This is the piston that viewers see whole through the cut cylinder of an engine display. With the piston pin's axis at mid-stroke as zero, it travels ±14 mm in a 38 mm bore whose head lies at 39 mm. Inward, a ring-shaped well between 31 and 40.5 mm in diameter ends at -47 mm, and a fixed 30 mm holder stands inside the piston's path, up to -32. The clevis eye is 19.2 mm wide and at most 14.6 mm across. Its pin is 7.3 mm thick and 36.8 mm long, with an 8.6 mm head starting 15.5 mm from the bore's axis. Bore and rod can be 0.4 mm out of line, and the piston must not bind. Ring positions should be visible. A viewer may hold it against 140 N. Annual quantity: 20.

Misalignment decides the fit: at 37.2 mm across, the piston has 0.4 mm on each side. It is sintered PA12, crown up, with an open skirt that lets the powder out.

The crown lies at 22 mm, so 3 mm remain to the head. The skirt runs to -28 mm, 5 mm short of the well's floor at the inner end of travel. Its 33 mm inside passes over the holder, and its wall is 2.1 mm.

Two 13 mm bosses stand 20 mm apart, which gives the clevis 0.8 mm of side float. Their 7.5 mm bores are reamed in line, and a 9 mm counterbore on one side seats the pin's head. Each boss takes 70 N over at least 7.3 x 5.5 mm, under 2 MPa. Two inner ribs brace the 3 mm crown. Two grooves, 0.9 mm wide and 1.2 mm deep, show where rings sit.

CAD program (FreeCAD, mm):

```python
"""Right piston."""

import FreeCAD as App
import Part
from FreeCAD import Vector

PISTON_RUN = 0.8
PIN_D = 7.5
PIN_HEAD_D, PIN_HEAD_Y = 9, 15.5  # the pin floats between its head's seat and the liner
CLEVIS_L = 20
BORE, SKIRT, CROWN, TOP_LAND = 38, -28, 22, 15
GROOVES, GROOVE_W, GROOVE_DEPTH = (8.2, 11.9), 0.9, 1.2
RIB_Y, RIB_T, RIB_X, PIN_BOSS_D = 6.3, 3.4, 11.5, 13
PISTON_INSIDE = [(SKIRT, 0), (SKIRT, 16.5), (3, 16.5), (6, 14.5), (16, 14.5), (19, 12), (19, 0)]

X_AXIS = Vector(1, 0, 0)
Y_AXIS = Vector(0, 1, 0)


def turned(points):
    """A ring from its half section: (x, r) about X."""
    section = Part.makePolygon([Vector(x, 0, z) for x, z in points + points[:1]])
    return Part.Face(section).revolve(Vector(0, 0, 0), X_AXIS, 360)


r = (BORE - PISTON_RUN) / 2
ribs = [
    Part.makeBox(CROWN, RIB_T, BORE, Vector(RIB_X, y - RIB_T / 2, -BORE / 2))
    for y in (RIB_Y, -RIB_Y)
]
pin_bosses = [
    Part.makeCylinder(PIN_BOSS_D / 2, r, Y_AXIS * (side * CLEVIS_L / 2), Y_AXIS * side)
    for side in (-1, 1)
]
inside = turned(PISTON_INSIDE).cut(ribs + pin_bosses)

grooves = [
    turned([
        (x - GROOVE_W / 2, r - GROOVE_DEPTH),
        (x + GROOVE_W / 2, r - GROOVE_DEPTH),
        (x + GROOVE_W / 2, r + GROOVE_DEPTH),
        (x - GROOVE_W / 2, r + GROOVE_DEPTH),
    ])
    for x in GROOVES
]

piston = turned([(SKIRT, 0), (CROWN, 0), (CROWN, r - 2.5), (TOP_LAND, r), (SKIRT, r)])
crown_face = max(piston.Faces, key=lambda face: face.CenterOfMass.x)
piston = piston.makeFillet(3, crown_face.Edges)
piston = piston.cut(grooves).cut(inside)

pin_hole = Part.makeCylinder(PIN_D / 2, BORE, Vector(0, -BORE / 2, 0), Y_AXIS)
pin_head = Part.makeCylinder(PIN_HEAD_D / 2, r, Vector(0, PIN_HEAD_Y, 0), Y_AXIS)
piston = piston.cut(pin_hole.fuse(pin_head)).removeSplitter()

result = piston
Part.show(result)
```
